This part carries the lowest joint of a robot neck on a wooden board. Sizes are from the joint's axis, which is level and 20 mm above the board.

- The moving link is 47.8 mm long over its bearing flanges and has a 15 mm radius below the axis.
- It turns on a fixed tube, 23.96 mm across and 54 mm long, which this part must hold at both ends and let in from the rear.
- Inside the tube is a 22 mm gearmotor, held by its front face: a 10 mm pilot and four M2 threads on a 17 mm circle.
- A stop block stands midway under the link, with two M2 threads 9 mm each side of the axis.
- An angle sensor strip, 21 x 3 x 1.5 mm, lies flush in the front, 12.1 mm below the axis.
- A plate, 20 mm wide, runs from a hub on the motor's shaft back over this part's front end to the link. Its underside is 14.5 mm above the axis, and it swings with the link, 45 degrees each way. The hub turns 1 mm ahead of the front face.
- The joint's torque is 1.225 N m. The board takes 4 mm wood screws.
- Four a year, indoors.

Both ends of the tube must line up, so I mill floor and uprights from one piece of 6061 instead of bolting up three.

The uprights are 4 mm thick and 48 mm apart, which leaves the link 0.2 mm of end play. The front one has a 24 mm seat, 1.5 mm deep, and holds the motor's face. Its top is rounded to a 14 mm radius, so the swinging plate clears it by 0.5 mm. The rear one is a 24 mm eye with a 1.2 mm slit; an M2 screw pinches it on the tube, which can therefore slide in from behind.

The floor's top is 15.5 mm below the axis, 0.5 mm clear of the link. That leaves 4.5 mm of floor, enough for 8 mm countersinks. It widens from 35 to 55 mm at the middle, so at 1.225 N m each wood screw on the lifting side pulls only 1.225 / 0.043 / 2 = 14 N.

The sensor's groove runs out at one side for its leads.

The model, in CadQuery:

```python
"""Base."""

from math import acos, atan2, cos, degrees, hypot, radians, sin
import cadquery as cq

TILT_HEIGHT = 20
CLEAR = {1.6: 1.8, 2: 2.2, 2.5: 2.7, 3: 3.2, 4: 4.5}
SINK = {1.6: 3.2, 2: 4.5, 2.5: 5.6, 3: 6.8, 4: 8}
LEAD_IN = 0.3
WALL = 4
SPAN = 48
FLOOR_DROP = 15.5
FRAME_R = 14
RING_R, LUG_W, LUG_TOP, PINCH_Z, SLIT = 15, 10, 18.4, 16.2, 1.2
SLEEVE_D = 24
RECESS = 1.5
STOP_SCREW_Y = 9
SENSOR_Z, SENSOR_W, SENSOR_T, SENSOR_BACK, SENSOR_L = -12.1, 3, 1.5, 3, 21
BASE_END_W, BASE_W, BASE_NOSE, BASE_SCREW = 35, 55, 32, (18.5, 15.5)
NECK_MOTOR = dict(pilot=10, circle=17, angles=(45, 135, 225, 315))
BOTH = (-1, 1)


def polar(r, angle):
    return r * cos(radians(angle)), r * sin(radians(angle))


def flank_lean(radius, half_width, bottom):
    """Of the straight flank of a module's end wall, in degrees."""
    return degrees(atan2(bottom, half_width) + acos(radius / hypot(half_width, bottom)))


def upright(x, radius, half_width, bottom):
    """An end wall of a module's frame: round about the axis, with straight flanks down to its foot."""
    touch = polar(radius, flank_lean(radius, half_width, bottom))
    return (
        cq.Workplane("YZ", origin=(x, 0, 0))
        .moveTo(*touch)
        .threePointArc((0, radius), (-touch[0], touch[1]))
        .lineTo(-half_width, bottom)
        .lineTo(half_width, bottom)
        .close()
        .extrude(WALL)
    )


def motor_seat(body, motor, sensor_side):
    """The sleeve's seat, pilot bore and screw holes for the gearhead, and the groove of the angle sensor."""
    outside = cq.Workplane("ZY", origin=(-WALL, 0, 0))
    screws = [polar(motor["circle"] / 2, a) for a in motor["angles"]]
    groove = (
        cq.Workplane("YZ", origin=(-WALL, 0, 0))
        .center(sensor_side * (SENSOR_L / 2 - SENSOR_BACK), SENSOR_Z)
        .slot2D(SENSOR_L + SENSOR_W + 0.2, SENSOR_W + 0.2)
        .extrude(SENSOR_T)
    )
    return (
        body.copyWorkplane(cq.Workplane("YZ"))
        .pushPoints([(0, 0)])
        .hole(SLEEVE_D, RECESS)
        .copyWorkplane(outside)
        .pushPoints([(0, 0)])
        .hole(motor["pilot"], WALL)
        .copyWorkplane(outside)
        .pushPoints(screws)
        .cskHole(CLEAR[2], SINK[2], 90, WALL)
        .cut(groove)
    )


def sleeve_clamp(body, x):
    """The slit eye that pinches the sleeve."""
    middle = x + WALL / 2
    lug = cq.Workplane("XY").box(WALL, LUG_W, LUG_TOP, centered=(False, True, False)).translate((x, 0, 0))
    slit = cq.Workplane("XY").box(WALL, SLIT, LUG_TOP, centered=(False, True, False)).translate((x, 0, 0))
    return (
        body.union(lug)
        .copyWorkplane(cq.Workplane("YZ", origin=(x + WALL, 0, 0)))
        .pushPoints([(0, 0)])
        .cskHole(SLEEVE_D, SLEEVE_D + 2 * LEAD_IN, 90, WALL)
        .cut(slit)
        .copyWorkplane(cq.Workplane("ZX", origin=(middle, LUG_W / 2, PINCH_Z)))
        .pushPoints([(0, 0)])
        .hole(CLEAR[2], LUG_W / 2)
        .copyWorkplane(cq.Workplane("ZX", origin=(middle, 0, PINCH_Z)))
        .pushPoints([(0, 0)])
        .hole(2, LUG_W / 2)
    )


half = SPAN / 2 + WALL
side = [(half, -BASE_END_W / 2), (half, BASE_END_W / 2), (BASE_NOSE / 2, BASE_W / 2), (-BASE_NOSE / 2, BASE_W / 2)]
part = (
    cq.Workplane("XY", origin=(SPAN / 2, 0, -TILT_HEIGHT))
    .polyline(side + [(-x, -y) for x, y in side])
    .close()
    .extrude(TILT_HEIGHT - FLOOR_DROP)
    .union(upright(-WALL, FRAME_R, BASE_END_W / 2, -FLOOR_DROP))
    .union(upright(SPAN, RING_R, BASE_END_W / 2, -FLOOR_DROP))
)
part = motor_seat(part, NECK_MOTOR, 1)
part = sleeve_clamp(part, SPAN)
part = (
    part.copyWorkplane(cq.Workplane("YX", origin=(SPAN / 2, 0, -TILT_HEIGHT)))
    .pushPoints([(s * STOP_SCREW_Y, 0) for s in BOTH])
    .cskHole(CLEAR[2], SINK[2], 90, TILT_HEIGHT - FLOOR_DROP)
    .copyWorkplane(cq.Workplane("XY", origin=(SPAN / 2, 0, -FLOOR_DROP)))
    .pushPoints([(a * BASE_SCREW[0], b * BASE_SCREW[1]) for a in BOTH for b in BOTH])
    .cskHole(CLEAR[4], SINK[4], 90, TILT_HEIGHT - FLOOR_DROP)
)

result = part
```
